At 60,000 rpm the brittle ring magnet of a spindle motor would burst or leave its shaft, so it needs a sleeve that holds it in compression. The magnet weighs 49 g, is 21 mm across, 16 mm in the bore and 40 mm long, and is bonded on a 15.96 mm shaft against a 23 mm shoulder; the shaft keeps that diameter up to 44 mm behind the shoulder. The sleeve goes on from the rear and turns in a stator bore of 24 mm without touching; the rotor is balanced by removing metal near its rear end, and we build 1,500 a year.

Spinning, the magnet presses outward with about 0.049 × 0.0093 × 6,283² / (π × 0.021 × 0.040) = 6.8 MPa. The 12.5 g of sleeve round the magnet are flung outward too, which takes 0.0125 × 0.011 × 6,283² / (π × 0.021 × 0.040) = 2.1 MPa off its grip. At rest the sleeve must press harder than both together, 8.9 MPa. Its bore is 20.95 mm, 0.05 mm tight. If the magnet didn't yield, that would stretch the sleeve by 0.05 / 21 = 0.24%, or 270 MPa at 114 GPa, and press with 270 × 1.025 / 10.5 = 26 MPa. The true values are lower, as the magnet gives a little, but the need is only about a third of this pressure.

Titanium grade 5 bears this stress, is light, and isn't magnetic, so it doesn't short the magnet's field. The outside is 23 mm, which leaves a wall of 1.025 mm and a 0.5 mm gap to the stator.

The sleeve is turned as a cup and ground inside for the press fit. Its mouth opens by 0.25 mm a side over 1.5 mm, to start on the magnet without chipping it. The 2.5 mm end wall covers the magnet's rear and gives metal to drill away in balancing.

The model, in build123d:

```python
"""Magnet sleeve. Its end wall, bored for the shaft, starts at z = 0, the rear; the mouth, at the top, meets the shaft's shoulder."""

from build123d import *

STATOR_L = 40
MAGNET_D = 21
MAGNET_BORE = 16
ROTOR_D, ROTOR_WALL, ROTOR_FIT, ROTOR_LEAD = 23, 2.5, MAGNET_D - 0.05, (0.25, 1.5)  # the end wall is drilled in balancing; drawn without those holes
ROTOR_L = ROTOR_WALL + STATOR_L
UP, DOWN = (Align.CENTER, Align.CENTER, Align.MIN), (Align.CENTER, Align.CENTER, Align.MAX)


def sink(d, depth):
    Cylinder(d / 2, depth, align=DOWN, mode=Mode.SUBTRACT)


with BuildPart() as sleeve:
    Cylinder(ROTOR_D / 2, ROTOR_L, align=UP)
    Hole(MAGNET_BORE / 2)
    with Locations((0, 0, ROTOR_L)):
        sink(ROTOR_FIT, STATOR_L)
        Cone(ROTOR_FIT / 2, ROTOR_FIT / 2 + ROTOR_LEAD[0], ROTOR_LEAD[1], align=DOWN, mode=Mode.SUBTRACT)

result = sleeve.part
```
